Boiling propane at up to 13 bar has to draw heat from a centrifuge's aluminium bowl; positions are (right, back, above the bench) in mm from the rotor axis. The bowl's outer wall has a radius of 114.5 mm and is straight from 131 to 206 mm height, inside a steel guard of 134 mm radius. Liquid arrives from a 6 mm solder socket that faces up, with its floor at (45, 171, 170), and vapour leaves into a 6 mm socket at (34, 282, 145) on a compressor that sways on rubber feet. On the way both ends cross the guard's rear notches at x ±45 and pass between a bulkhead's edge at 192 mm and the deck at 212.5 mm, with 6 mm of lagging round them; 4,000 a year.

Heat has to pass from the bowl into the refrigerant along a long line of contact, so one copper tube is wound round it five times, about 3.7 m in contact. Copper conducts well, bends easily and brazes to the sockets. A 6 x 1 mm tube is ample for the pressure: 1.3 x 5 / (2 x 1) = 3.3 MPa.

The lowest turn is centred at 131 mm, where the bowl's straight wall begins; lower down it would leave the wall at the rounded corner. A pitch of 6.5 mm leaves 0.5 mm between turns for the heat-conducting epoxy that bonds them to the bowl.

Each end runs on 45 mm at a tangent before it rises, so the inlet pipe passes the upper turns with over 1 mm to spare. Both cross at 203 mm height, where the lagging just fits between bulkhead and deck. The long suction end gives with the compressor's sway. Bends have a 14 mm radius, over two tube diameters, so the tube does not flatten.

CAD program (FreeCAD, mm):

```python
"""Evaporator."""

import math

import FreeCAD as App
import Part
from FreeCAD import Vector

BOWL_R = 113
BOWL_T = 1.5
PIPE_D, PIPE_WALL, PIPE_BEND, RISER_X, PIPE_Z, JOINT_Y, JOINT_Z = 6, 1, 14, 45, 203, 171, 170
SUCTION = (34, 282)
SOCKET_Z = 145
INLET_LEG = [(RISER_X, JOINT_Y, PIPE_Z), (RISER_X, JOINT_Y, JOINT_Z)]
SUCTION_LEG = [(-RISER_X, SUCTION[1], PIPE_Z), (*SUCTION, PIPE_Z), (*SUCTION, SOCKET_Z)]
EVAPORATOR = dict(radius=BOWL_R + BOWL_T + PIPE_D / 2, pitch=6.5, turns=5, z=131)
Z = Vector(0, 0, 1)


def bent_path(points, radius):
    edges = []
    start = points[0]
    for before, corner, after in zip(points, points[1:], points[2:]):
        back = (before - corner).normalize()
        on = (after - corner).normalize()
        half = back.getAngle(on) / 2
        first = corner + back * (radius / math.tan(half))
        last = corner + on * (radius / math.tan(half))
        middle = corner + (back + on).normalize() * (radius / math.sin(half) - radius)
        edges.append(Part.LineSegment(start, first).toShape())
        edges.append(Part.Arc(first, middle, last).toShape())
        start = last
    edges.append(Part.LineSegment(start, points[-1]).toShape())
    return edges


def coil_path(lead, tail, bend, radius, pitch, turns, z, start=90):
    """A helix about Z. Each end runs on level for its first number, then by the steps that follow."""
    ends = []
    for at, (length, *steps) in enumerate((lead, tail)):
        turn = App.Rotation(Z, start + 360 * turns * at)
        height = Vector(0, 0, z + pitch * turns * at)
        points = [turn.multVec(Vector(radius, 0, 0)) + height,
                  turn.multVec(Vector(radius, length * (2 * at - 1), 0)) + height]
        for step in steps:
            points.append(Vector(*(old if new is None else new for old, new in zip(points[-1], step))))
        ends.append(points)

    # The path runs from the end of the tail, down the helix, to the end of the lead
    edges = bent_path(ends[1][::-1], bend)
    half_turn = Part.makeHelix(pitch, pitch / 2, radius)
    for k in reversed(range(round(2 * turns))):
        piece = half_turn.rotated(Vector(0, 0, 0), Z, start + 180 * k)
        edges += piece.translated(Vector(0, 0, z + k * pitch / 2)).Edges
    edges += bent_path(ends[0], bend)
    return Part.Wire(edges)


def evaporator_path():
    riser = [RISER_X, (None, None, PIPE_Z)]
    return coil_path(riser + INLET_LEG, riser + SUCTION_LEG, PIPE_BEND, **EVAPORATOR)


def sweep_circle(path, radius):
    circle = Part.makeCircle(radius, Vector(*SUCTION, SOCKET_Z), Z)
    return path.makePipeShell([Part.Wire([circle])], True, False)


path = evaporator_path()

tube = sweep_circle(path, PIPE_D / 2)
bore = sweep_circle(path, PIPE_D / 2 - PIPE_WALL)

result = tube.cut(bore)
Part.show(result)
```
